The cross member of a vacuum gripper links a robot's flange to two forward arms with suction cups.

Datum: flange axis; u up, v to the left seen from the work.

- Behind: a round adapter, 118 mm, 50 mm bore; six M8 screws on a 100 circle, first 30° from vertical, pass through from the front.
- In front: two arms, 80 wide and 15 thick, welded on at v = ±285, u = −22 to −7, each with a 10 mm gusset up to u = 48.
- On the rear: cable ducts, M6 at u = 50, v = ±102 and ±298, and at u = 6 and −50, v = ±305; signal box, M5 at u = 5, v = −171 and −229; air manifold, whose M6 screws come from the front at u = −50, v = −70 and −98.
- Each arm twists the beam with 45 N m, 90 N m in a stop.
- Width limit 750 mm. Handled often. 800 a year.

Everything bolts or welds to two parallel faces, so a plate serves best: 6061-T6, which is light and takes welds, cut by laser to 660 × 150 × 15 mm.

The width puts 5 mm outside each arm for its weld and stays well inside the 750 mm limit. The height takes the gussets and the upper ducts.

Twist sets the thickness. In a stop the shear is 90,000 / (150 × 15² / 3) = 8 MPa. Standing still, the 186 mm between adapter and arm twist by about 0.002 rad, which is under 1 mm at cups 365 mm ahead.

A 50 mm hole in the middle continues the adapter's bore. The M8 and manifold holes are plain, since their screws pass through. Ducts and signal box get threads cut right through the plate, so they need no nuts on the work side. The outline and the middle hole have 0.5 mm chamfers for the hands that change the tool. Holes are drilled in a jig before welding and painting.

The model, in FreeCAD:

```python
"""Tool beam, lying on its rear face: x is u, y is v, and z runs from the rear face at 0 toward the work."""

import math
import FreeCAD as App
import Part
from FreeCAD import Vector

EDGE = 0.5
CLEAR = {6: 6.6, 8: 9}  # ISO 273
FLANGE_PCD = 100
BEAM_W, BEAM_H, BEAM_T = 660, 150, 15
MANIFOLD_Y = 84
MANIFOLD_Z = -50
MANIFOLD_PITCH = 28
DUCT_L = 240
DUCT_Y = 200
DUCT_Z = 50
DUCT_INSET = 22
END_DUCT_L, END_DUCT_Y, END_DUCT_Z = 100, 305, -22
SIGNAL_BOX_L = 70
SIGNAL_BOX_Y = 200
SIGNAL_BOX_Z = 5


def polar(r, angle):
    return r * math.cos(math.radians(angle)), r * math.sin(math.radians(angle))


def evenly(count, first=0):
    return [first + k * 360 / count for k in range(count)]


def ring(pcd, angles):
    return [polar(pcd / 2, a) for a in angles]


def both(size):
    return -size, size


# Each pattern is (diameter, places); threads are drawn at their nominal diameter
DUCT_THREADS = (6, [(DUCT_Z, y + d) for y in both(DUCT_Y) for d in both(DUCT_L / 2 - DUCT_INSET)]
                + [(END_DUCT_Z + d, y) for y in both(END_DUCT_Y) for d in both(END_DUCT_L / 2 - DUCT_INSET)])
SIGNAL_BOX_THREADS = (5, [(SIGNAL_BOX_Z, -SIGNAL_BOX_Y + d) for d in both(SIGNAL_BOX_L / 2 - 6)])
MANIFOLD_HOLES = (CLEAR[6], [(MANIFOLD_Z, -MANIFOLD_Y + d) for d in both(MANIFOLD_PITCH / 2)])
BEAM_HOLES = (CLEAR[8], ring(FLANGE_PCD, evenly(6, 30)))


def drilled(solid, *patterns):
    return solid.cut([Part.makeCylinder(d / 2, BEAM_T + 2, Vector(x, y, -1)) for d, places in patterns for x, y in places])


def dressed(blank):
    """A plate that is too large to tumble, with the cut edges of both faces chamfered."""
    edges = [e for e in blank.Edges if abs(e.CenterOfMass.z - BEAM_T / 2) > BEAM_T / 2 - 0.01]
    return blank.makeChamfer(EDGE, edges)


def beam_blank():
    box = Part.makeBox(BEAM_H, BEAM_W, BEAM_T, Vector(-BEAM_H / 2, -BEAM_W / 2, 0))
    corners = [e for e in box.Edges if abs(e.CenterOfMass.z - BEAM_T / 2) < 0.01]
    return drilled(box.makeFillet(5, corners), (50, [(0, 0)]))


result = drilled(dressed(beam_blank()), BEAM_HOLES, DUCT_THREADS, SIGNAL_BOX_THREADS, MANIFOLD_HOLES)
Part.show(result)
```
